The gearbox that turns a drill string has a rear plate, a front lid and, between them, this surrounding wall. Datum: the spindle's axis; x across, y up, in mm.

- Gears inside: a wheel of 348 outside diameter on the datum, and three pinions of 132 at (±228, 0) and (0, 228). They are 100 wide and need 10 free at each end.
- The rear plate, 50 thick, is joined for good. The lid, 50 thick, comes off for service and must return to the same place, as both carry the spindle's bearings.
- Below, the wall stands on a base plate, 660 wide, with its top at y −260.
- Up to 16 kNm passes between lid and wall.
- Holds oil; it is filled from the top.
- 20 a year.

Gears of 100 with 10 at each end ask for a wall 120 deep. I flame cut it in one piece from 130 mm S355 plate and mill both faces, down to 120. The lid's face is finished last, after the welding, as it must be flat to hold oil. A wall welded from strips would have corner seams that could leak oil, and no thick corners for the screws.

Outside it is an eight-sided figure, 640 wide, with a flat foot at y −260 for the base. Inside, the opening follows the pinions with about 6 of room and leaves some 20 of steel beside them. Under the wheel it reaches y −225, which makes a sump.

Eleven M12 threads, 26 deep, hold the lid. Two 16 mm dowels, 476 apart, put it back in place. They could carry the torque alone: both lie below the axis, so their lever is the distance between them, and 16/0.476 = 34 kN each, or 167 MPa in shear. An M20 thread in the top breaks through for filling.

The model, in FreeCAD:

```python
"""Case wall."""

from math import acos, degrees
import FreeCAD as App
import Part
from FreeCAD import Vector

PITCH = {3: 0.5, 5: 0.8, 6: 1, 8: 1.25, 10: 1.5, 12: 1.75, 16: 2, 20: 2.5, 24: 3}
RAIL_T, RAIL_GAP = 25, 30  # these, CARRIAGE_T and DRILL_Z give the height of the wall's foot, CASE_LOW = -260
CARRIAGE_T = 30
CARRIAGE_Z = RAIL_T + RAIL_GAP
CARRIAGE_TOP = CARRIAGE_Z + CARRIAGE_T
DRILL_Z = 400
HEAD_BASE_Z = CARRIAGE_TOP + RAIL_GAP
CASE_GAP = 120
CASE_LOW = HEAD_BASE_Z + RAIL_T - DRILL_Z
CASE = [(200, CASE_LOW), (320, -110), (320, 120), (120, 320), (-120, 320), (-320, 120), (-320, -110), (-200, CASE_LOW)]
LID_SCREWS = [(0, -244), (185, -242), (303, -103), (303, 108), (209, 209), (108, 303), (-108, 303), (-209, 209), (-303, 108), (-303, -103), (-185, -242)]
LID_DOWELS = [(-238, -170), (238, -170)]
DOWEL_D = 16
HEAD_MODULE = 6
WHEEL_TEETH = 56
PINION_TEETH = 20
PINION_R = HEAD_MODULE * (WHEEL_TEETH + PINION_TEETH) / 2
UP = Vector(0, 0, 1)
DOWN = Vector(0, 0, -1)


def contour(*discs):
    """The face whose edge runs anticlockwise round discs (x, y, r)."""
    discs = [(Vector(x, y, 0), r) for x, y, r in discs]
    ahead, outs, edges = discs[1:] + discs[:1], [], []
    for (a, ra), (b, rb) in zip(discs, ahead):
        turn = App.Rotation(UP, -degrees(acos((ra - rb) / (b - a).Length)))
        outs.append(turn.multVec((b - a).normalize()))
    for (a, ra), (b, rb), out, after in zip(discs, ahead, outs, outs[1:] + outs[:1]):
        start, end = a + out * ra, b + out * rb
        middle = b + (out + after).normalize() * rb
        edges.append(Part.LineSegment(start, end).toShape())
        edges.append(Part.Arc(end, middle, b + after * rb).toShape())
    return Part.Face(Part.Wire(edges))


def both_sides(*discs):
    """The right half of an outline, from the bottom up, and its mirror image."""
    return [*discs, *[(-d[0], *d[1:]) for d in discs[::-1] if d[0]]]


def holes(points, d, depth, direction=DOWN):
    return [Part.makeCylinder(d / 2, depth, Vector(*p), direction) for p in points]


def tapped(points, d, depth, z):
    """Blind threads down from height z, each with its pilot hole and the drill's point."""
    core, end = (d - PITCH[d]) / 2, depth + 3 * PITCH[d]
    tools = []
    for x, y in points:
        thread = Part.makeCylinder(d / 2, depth, Vector(x, y, z), DOWN)
        pilot = Part.makeCylinder(core, end - depth, Vector(x, y, z - depth), DOWN)
        point = Part.makeCone(core, 0, 0.6 * core, Vector(x, y, z - end), DOWN)
        tools.append(thread.multiFuse([pilot, point]))
    return tools


outline = Part.makePolygon([Vector(x, y, 0) for x, y in CASE + CASE[:1]])
wall = Part.Face(outline).extrude(UP * CASE_GAP)
inside = contour(*both_sides((150, -205, 20), (262, -70, 20), (PINION_R, -4, 73), (PINION_R, 20, 67), (20, PINION_R, 68), (0, PINION_R, 72)))
wall = wall.cut(inside.extrude(UP * CASE_GAP))
wall = wall.cut(tapped(LID_SCREWS, 12, 26, CASE_GAP))
wall = wall.cut(holes([(*p, CASE_GAP) for p in LID_DOWELS], DOWEL_D, 20))
wall = wall.cut(holes([(0, 320, CASE_GAP / 2)], 20, 30, Vector(0, -1, 0)))  # oil filler

result = wall
Part.show(result)
```
